The dish is the outdoor front plate of a lever lock; 20,000 a year, IP65. Heights run from the spindle axis, 25 mm below the top of the 25 x 150 door cut-out; depths from the door's face.

- Spindle: journal 14.88, flange 19.2, its back 3 behind. A washer on it has two 45 degree lugs, radius 8.8 to 12.2, fronts 14.65 behind; stop it after 90 degrees, 12 N m.
- Folded lever: 29.7 wide, back 8.5 in front. Its upper end is a ball of radius 10.3, centred on the spindle axis, 4.5 in front. When the lever is pressed in, the back of its tail comes from 10.8 to 7.7 in front, and a lug under the tail's middle, 7 wide and from 125 down to the plate's lower end, from 7.5 to 4.4.
- Lock cylinder, 86.5 down: sweeps radius 9.3 inside a foam ring 28.2 x 30 x 8, squeezed to 6.
- Bolt, 5 wide: pushes outward with 610 N, 1.9 behind, 70 to 74 down.
- Housing: four M4, 8.3 aside, 40.7 and 107.3 down, seats 7 behind.
- Clamps: M5, 28.5 and 119 down, 1.5 kN each.
- Lamp: 3 mm, 19 up.
- Earthing wire: 1 mm, 10 aside, 13 behind.
- Seals: an O-ring of 1.5 cord on the journal, 7 behind; a foam door gasket, 3.1 wide and 2 thick, round the back; a foam seal to the housing, 3 wide and 2 thick, round an opening 20.2 wide, 67 to 97 down.

One part has to be weather shield, bearing and anchor for six screws, and stop the washer's lugs, so I die cast it in zinc and powder coat it. Bore, threads and the wire's slot are masked.

The recess is 31.4 mm wide, which leaves the lever nearly 0.9 mm a side and keeps it from turning while folded. Its floor is 1.5 mm thick over a cored back. A 10 mm slot drains the lower end and clears the lever's lug.

The foam ring's well leaves only 1.1 mm of floor, just where the bolt pushes. A plinth 1 mm high and 19.4 x 7.3 mm spreads the 610 N there. Each M5 post stands on two ribs that carry the clamp load out to the rim.

The boss is reamed to 15 mm, 0.12 mm over the journal. Its end is cut back 1.7 mm over two 135 degree sectors; a 45 degree lug in each has 90 degrees of travel.

The part in CadQuery (millimetres):

```python
"""Dish: x across, y up from its lower end, z out of the door's face; the spindle axis is at y = 135."""

import cadquery as cq
from math import atan2, cos, radians, sin, tan

SIDES = (1, -1)
DRAFT = 1
CORE_DRAFT = 2
WALL, FLOOR_R = 1.8, 0.5
PIVOT = 135
DISH_W, DISH_L, DISH_R, RIM_Z = 42, 170, 3.5, 4.2
CREST_W, CREST_Z, CREST_FOOT = 34, 10, 23.5
RECESS_W, RECESS_HEAD_R, FLOOR_Z = 31.4, 12, 6
RECESS_BEND = (130, 124)  # where the recess widens
RECESS_BEND_R = 10
WELL = [(11.25, FLOOR_Z), (11.1, 2.5), (9.9, -1), (9.8, -3)]  # radius and height, round the ball
WELL_Z = WELL[-1][1]
LEAD_IN = [(8.1, WELL_Z), (7, -4.9)]  # for the O-ring
RELIEF_W, RELIEF_Z, DRAIN_W, DRAIN_Y, DRAIN_Z = RECESS_W + 0.2, 7.6, 10, 11.5, 3.9  # the crest is cut away for the lever's tail, pressed in and to one side
HOLLOW_W, HOLLOW_L, HOLLOW_Z = 30.6, 158.6, 4.5
GROOVE_IN = 32.8
GROOVE_W = 3.4
GROOVE_Z = 1.4
BOSS_D, BOSS_Z, COLLAR_D, BORE_D = 24.2, -16, 26.4, 15
STOP_ANGLE, STOP_Z = 67.5, -14.3  # the boss is cut down this far each way for the washer's two lugs
CUTOUT_W, CUTOUT_L, SPIGOT_PLAY, SPIGOT_Z = 25, 150, 0.5, -2  # mates with the trade's 25 x 150 door cut-out
WINDOW_W, WINDOW_Y = 20.2, (38, 60)
SEAL_Y = (38, 68)
SEAL_W = 3
SEAL_Z = GROOVE_Z
PLINTH_W, PLINTH_Y, PLINTH_Z = 19.4, (60.3, 67.6), 0.4  # inside the housing's seal: it spreads the load of the bolt's pad past the foam ring's well
FOAM_W = 4
FOAM_Z = 2.5
LED_Y, LED_Z, LED_HOLE, LED_SEAT = 154, 4.9, 3.35, 4.3  # the hole at its narrowest, with room for the powder coat
POST_D, POST_Z = 7.4, -7
CLAMP_Y, CLAMP_POST_D, CLAMP_POST_Z = (106.5, 16), 9, -8
BRIDGE_Z, BRIDGE_RIB, BRIDGE_Y, BRIDGE_TOP = 1.4, 2.8, 3.4, [(5, -7.5), (12.3, -0.6), (12.4, 0.2)]  # floor and ribs that carry each clamp post to the rim
WIRE_WAY, WIRE_WAY_W = 14.5, 1.4  # the lamp's wires lie between the ends of these ribs and the wall
TAP_Z, DRILL_Z = 3.2, 4.4  # where the dish's threads and drilled holes end
CLIP_WIRE = 1
CLIP_X = 10
CLIP_Z = -13
CLIP_SPAN = 15
CLIP_R = 2
CLIP_SLOT, CLIP_LIP = 1.3, 7.4
BOLT_W = 5
SCREW_X = 8.3
SCREW_Y = (94.3, 27.7)
SILL_Y = 66


def rounded(width, length, r=0):
    """A rectangle, with rounded corners if r is given."""
    outline = cq.Sketch().rect(width, length)
    return outline.vertices().fillet(r) if r else outline


def pad(xs, ys, z0, z1, draft, r=0):
    """A drafted block; a number for xs is a centred width."""
    x0, x1 = xs if isinstance(xs, tuple) else (-xs / 2, xs / 2)
    width, length = abs(x1 - x0), abs(ys[1] - ys[0])
    inset = abs(z1 - z0) * tan(radians(draft))
    end = rounded(width - 2 * inset, length - 2 * inset, r - inset if r else 0)
    return (
        cq.Workplane("XY", origin=((x0 + x1) / 2, sum(ys) / 2, z0))
        .placeSketch(rounded(width, length, r), end.moved(cq.Location((0, 0, z1 - z0))))
        .loft(ruled=True)
    )


def peg(x, y, d, z0, z1, draft):
    """A drafted boss or core pin."""
    inset = abs(z1 - z0) * tan(radians(draft))
    return turned([(d / 2, z0), (d / 2 - inset, z1)], x, y)


def across(points, xs):
    """A side profile of (y, z) points, extruded over xs."""
    x0, x1 = sorted(xs) if isinstance(xs, tuple) else (-xs / 2, xs / 2)
    return cq.Workplane("YZ", origin=(x0, 0, 0)).polyline(points).close().extrude(x1 - x0)


def turned(points, x=0, y=0):
    """A profile of (radius, z) points, revolved about the upright through x, y."""
    profile = [(0, points[0][1]), *[p for p in points if p[0]], (0, points[-1][1])]
    return (
        cq.Workplane("XZ", origin=(x, y, 0))
        .polyline(profile)
        .close()
        .revolve(360, (0, 0, 0), (0, 1, 0))
    )


def tapped(d, pitch, tap, drill):
    """A blind thread that runs from z = 0 down, with its drilled core and point."""
    core = (d - pitch) / 2
    return turned([(d / 2, 0), (d / 2, -tap), (core, -tap), (core, -drill), (0, -drill - core * tan(radians(20)))])


def centred(length):
    return (DISH_L - length) / 2, (DISH_L + length) / 2


def grown(ys, by):
    return ys[0] - by, ys[1] + by


SCREWS = [(s * SCREW_X, y) for y in SCREW_Y for s in SIDES]
DISH_THREADS = [(x, y, POST_Z, 4, 0.7) for x, y in SCREWS] + [(0, y, CLAMP_POST_Z, 5, 0.8) for y in CLAMP_Y]


def bridge(y):
    """A thicker floor and two ribs, deepest at the clamp post."""
    ribs = cq.Workplane("XY")
    for s in SIDES:
        ribs = ribs.add(
            pad(2 * WIRE_WAY - WIRE_WAY_W, grown((y + s * BRIDGE_Y,) * 2, BRIDGE_RIB / 2), BRIDGE_Z, BRIDGE_TOP[0][1], DRAFT)
        )
    half = [*BRIDGE_TOP, (HOLLOW_W, BRIDGE_TOP[-1][1]), (HOLLOW_W, BRIDGE_Z)]
    side = (
        cq.Workplane("XZ")
        .polyline([*half, *[(-x, z) for x, z in half[::-1]]])
        .close()
        .extrude(DISH_L, both=True)
    )
    floor = pad(HOLLOW_W + 1, grown((y, y), CLAMP_POST_D), BRIDGE_Z, HOLLOW_Z, -CORE_DRAFT)
    for rib in ribs.vals():
        floor = floor.union(cq.Workplane(obj=rib).intersect(side))
    return floor


def recess_outline(z, inset):
    """The outline of the lever's recess at height z, drawn in by the inset."""
    head, foot = RECESS_HEAD_R - inset, RECESS_W / 2 - inset
    angle = atan2(RECESS_W / 2 - RECESS_HEAD_R, RECESS_BEND[0] - RECESS_BEND[1])
    reach = RECESS_BEND_R * tan(angle / 2)
    x0, y0 = RECESS_HEAD_R + RECESS_BEND_R, RECESS_BEND[0] + reach
    x1, y1 = RECESS_W / 2 - RECESS_BEND_R, RECESS_BEND[1] - reach
    r0, r1 = RECESS_BEND_R + inset, RECESS_BEND_R - inset
    a, b, c = [(x0 - r0 * cos(t), y0 - r0 * sin(t)) for t in (0, angle / 2, angle)]
    d, e, f = [(x1 + r1 * cos(t), y1 + r1 * sin(t)) for t in (angle, angle / 2, 0)]
    ma, mb, mc, md, me, mf = [(-x, y) for x, y in (a, b, c, d, e, f)]
    return (
        cq.Workplane("XY", origin=(0, 0, z))
        .moveTo(head, PIVOT)
        .lineTo(*a)
        .threePointArc(b, c)
        .lineTo(*d)
        .threePointArc(e, f)
        .lineTo(foot, CREST_FOOT)
        .threePointArc((0, CREST_FOOT - foot), (-foot, CREST_FOOT))
        .lineTo(*mf)
        .threePointArc(me, md)
        .lineTo(*mc)
        .threePointArc(mb, ma)
        .lineTo(-head, PIVOT)
        .threePointArc((0, PIVOT + head), (head, PIVOT))
        .close()
        .val()
    )


def dish_casting():
    lean = RIM_Z * tan(radians(DRAFT))
    foot = rounded(DISH_W, DISH_L, DISH_R)
    rim = rounded(DISH_W - 2 * lean, DISH_L - 2 * lean, DISH_R - lean)
    crest = rounded(CREST_W, PIVOT - CREST_FOOT + CREST_W, CREST_W / 2 - 0.2)
    dish = (
        cq.Workplane("XY")
        .placeSketch(
            foot.moved(cq.Location((0, DISH_L / 2, 0))),
            rim.moved(cq.Location((0, DISH_L / 2, RIM_Z))),
            crest.moved(cq.Location((0, (PIVOT + CREST_FOOT) / 2, CREST_Z))),
        )
        .loft(ruled=True)
    )
    # the cored back and the gasket's groove
    outer = GROOVE_IN + 2 * GROOVE_W
    dish = dish.cut(pad(outer, centred(DISH_L - DISH_W + outer), 0, GROOVE_Z, CORE_DRAFT, 2.5))
    dish = dish.union(pad(GROOVE_IN, centred(DISH_L - DISH_W + GROOVE_IN), GROOVE_Z, 0, CORE_DRAFT, 1.5))
    hollow = pad(HOLLOW_W, centred(HOLLOW_L), 0, HOLLOW_Z, CORE_DRAFT, 1)
    dish = dish.cut(hollow.faces(">Z").edges().fillet(FLOOR_R))
    top = centred(HOLLOW_L)[1] + 0.5
    dish = dish.union(across([(LED_Y, HOLLOW_Z), (top, HOLLOW_Z - WALL), (top, HOLLOW_Z)], HOLLOW_W + 1))
    dish = dish.union(pad(DRAIN_W + 2 * WALL, (5, DRAIN_Y), HOLLOW_Z, DRAIN_Z - WALL, CORE_DRAFT))
    for y, way in zip(centred(CUTOUT_L - SPIGOT_PLAY), SIDES):
        dish = dish.union(pad(CUTOUT_W - SPIGOT_PLAY, (y, y + way * (WALL + 0.3)), HOLLOW_Z, SPIGOT_Z, CORE_DRAFT, 0.6))
    # posts, the seal's frame and the pad on which the bolt bears
    dish = dish.union(pad(HOLLOW_W + 1, (SCREW_Y[1] + 2.6, SEAL_Y[1] + SEAL_W + 0.5), HOLLOW_Z, SEAL_Z, CORE_DRAFT))
    for y in CLAMP_Y:
        dish = dish.union(bridge(y))
    for x, y, z, d, _ in DISH_THREADS:
        dish = dish.union(peg(x, y, (POST_D if d == 4 else CLAMP_POST_D) + 0.4, HOLLOW_Z, z, DRAFT))
        dish = dish.cut(peg(x, y, d - 1, z, 2, CORE_DRAFT))
    dish = dish.union(pad(PLINTH_W, PLINTH_Y, SEAL_Z, PLINTH_Z, CORE_DRAFT, 1.5))
    dish = dish.union(pad(BOLT_W, (WINDOW_Y[1] + 0.5, SILL_Y - 0.5), SEAL_Z, -WALL, CORE_DRAFT, 0.6))
    dish = dish.union(peg(0, LED_Y, LED_SEAT + 2 * WALL, HOLLOW_Z, LED_Z - 1, CORE_DRAFT))
    # bearing boss with its stop shoulders and the clip's slot
    dish = dish.union(peg(0, PIVOT, COLLAR_D, HOLLOW_Z, 0.5, CORE_DRAFT))
    dish = dish.union(peg(0, PIVOT, BOSS_D + 0.5, 0.5, BOSS_Z, DRAFT))
    for s in SIDES:
        sector = [(0, PIVOT), *[(s * 20 * cos(radians(a)), PIVOT + s * 20 * sin(radians(a))) for a in (-STOP_ANGLE, 0, STOP_ANGLE)]]
        dish = dish.cut(cq.Workplane("XY", origin=(0, 0, BOSS_Z)).polyline(sector).close().extrude(STOP_Z - BOSS_Z))
    slot = (CLIP_X - CLIP_SLOT / 2, CLIP_X + CLIP_SLOT / 2)
    dish = dish.cut(pad(slot, (PIVOT - 12, PIVOT + 12), STOP_Z, CLIP_Z + CLIP_WIRE / 2, CORE_DRAFT))
    for s in SIDES:
        dish = dish.cut(pad((CLIP_X, 14), (PIVOT + s * CLIP_LIP / 2, PIVOT + s * 12), STOP_Z, CLIP_Z + CLIP_WIRE / 2, CORE_DRAFT))
        bend = PIVOT + s * (CLIP_SPAN / 2 - CLIP_R)
        dish = dish.cut(
            across([(bend, CLIP_Z), (bend, CLIP_Z + CLIP_WIRE / 2), (bend + s * 3, CLIP_Z + 4), (bend + s * 3, CLIP_Z)], (slot[0] + 0.1, 14))
        )
    # the lever's recess
    inset = (CREST_Z - FLOOR_Z) * tan(radians(CORE_DRAFT))
    recess = cq.Workplane(obj=cq.Solid.makeLoft([recess_outline(CREST_Z, 0), recess_outline(FLOOR_Z, inset)], True))
    dish = dish.cut(recess.faces("<Z").edges().fillet(FLOOR_R))
    dish = dish.cut(pad(RELIEF_W, (0, CREST_FOOT), CREST_Z, RELIEF_Z, CORE_DRAFT))
    dish = dish.cut(pad(DRAIN_W, (-2, DRAIN_Y), CREST_Z, DRAIN_Z, CORE_DRAFT, 1))
    dish = dish.cut(turned(WELL + LEAD_IN, 0, PIVOT))
    dish = dish.cut(peg(0, PIVOT, BORE_D - 0.5, BOSS_Z, LEAD_IN[1][1], CORE_DRAFT))
    dish = dish.cut(pad(WINDOW_W + 2 * FOAM_W + 0.6, grown(WINDOW_Y, FOAM_W + 0.3), FLOOR_Z, FOAM_Z, CORE_DRAFT, FOAM_W + 1.6))
    dish = dish.cut(pad(WINDOW_W + 0.2, grown(WINDOW_Y, 0.1), FOAM_Z, SEAL_Z, CORE_DRAFT, 1.5))
    dish = dish.cut(peg(0, LED_Y, LED_SEAT, LED_Z - 1, LED_Z + 1, CORE_DRAFT))
    dish = dish.cut(peg(0, LED_Y, LED_HOLE, LED_Z + 1, CREST_Z, -CORE_DRAFT))
    return dish


dish = dish_casting().cut(peg(0, PIVOT, BORE_D, BOSS_Z, WELL_Z, 0))
for x, y, z, d, pitch in DISH_THREADS:
    thread = tapped(d, pitch, TAP_Z - z, DRILL_Z - z)
    dish = dish.cut(thread.rotate((0, 0, 0), (1, 0, 0), 180).translate((x, y, z)))

result = dish
```
